Under each shoulder of a delivery robot's cabinet, a support joins the top shelf to the deck above and carries the service controls. Datum: the shelf's top surface on the robot's centre line; x along the robot, y to the side, z up.

- Shelf: M4 threads at x = ±46, y = ±106.
- Deck rails: inner faces at y = ±128, from z = 71 upward, with M4 screws from outside at x = ±46, z = 85.
- Left controls (y negative), at z = 51: two buttons and a socket at x = -31, -7 and 17. Right: a key-operated release at x = -17. All have M16 barrels and 19 mm nuts, and face outward.
- The deck's underside is at z = 106.
- A hand may push with 50 N at the rail.
- Two per robot, 600 a year.

Turned half round, the left side's socket position becomes the right side's key position. One shape therefore serves both sides, at the price of two unused holes on the right.

It is an angle of 3 mm 5052-H32, 120 mm long, laser cut and bent once. The foot has two 4.5 mm holes. The wall stands 97 mm high with its outer face against the rail, and two clinch nuts there take the rail's screws from outside.

Three 16.2 mm holes hold the controls. At 24 mm pitch, the 19 mm nuts, 22 across corners, still clear each other.

A push of 50 N at the rail gives 50 × 85 = 4,250 N mm at the bend. Over 120 × 9/6 = 180 mm³ that is 24 MPa. Across the row of holes it is about 16, so the wall needs no gusset.

The part in build123d (millimetres):

```python
"""Service bracket."""

from build123d import *

CLEAR = {3: 3.4, 4: 4.5, 5: 5.5, 6: 6.6}
CLINCH = {4: 5.4, 5: 6.4}
SPINE_W = 268
HATCH_X = -115
RAIL_T = 6
PANEL_HOLE = 16.2
SHELF_T = 3
TOP_SHELF = 891
SERVICE_X, SERVICE_L, SERVICE_TOP, SERVICE_FOOT_Y, BUTTON_Z, RAIL_SCREW_Z = HATCH_X, 120, 988, 106, 942, 976
SERVICE_Y = SPINE_W / 2 - RAIL_T
SERVICE_SCREW_X, BUTTON_X, PORT_X = (SERVICE_X - 46, SERVICE_X + 46), (SERVICE_X - 31, SERVICE_X - 7), SERVICE_X + 17


def strip(thickness, radius, *points):
    """The section of a bent sheet whose middle runs through the points."""
    with BuildSketch() as s:
        with BuildLine():
            FilletPolyline(*points, radius=radius + thickness / 2)
        trace(line_width=thickness)
    return s.sketch


def circles(*groups):
    """Hole patterns, each (diameter, places)."""
    with BuildSketch() as s:
        for diameter, places in groups:
            with Locations(*places):
                Circle(diameter / 2)
    return s.sketch


t, y = SHELF_T, -SERVICE_Y + SHELF_T / 2
with BuildPart() as p:
    extrude(Plane.YZ * strip(t, t, (10 - SERVICE_FOOT_Y, t / 2), (y, t / 2), (y, SERVICE_TOP - TOP_SHELF)), amount=SERVICE_L / 2, both=True)
    extrude(circles((CLEAR[4], [(x - SERVICE_X, -SERVICE_FOOT_Y) for x in SERVICE_SCREW_X])), amount=t, mode=Mode.SUBTRACT)
    extrude(Plane.XZ * circles((CLINCH[4], [(x - SERVICE_X, RAIL_SCREW_Z - TOP_SHELF) for x in SERVICE_SCREW_X]),
                               (PANEL_HOLE, [(x - SERVICE_X, BUTTON_Z - TOP_SHELF) for x in (*BUTTON_X, PORT_X)])), amount=SERVICE_Y, mode=Mode.SUBTRACT)

result = p.part
```
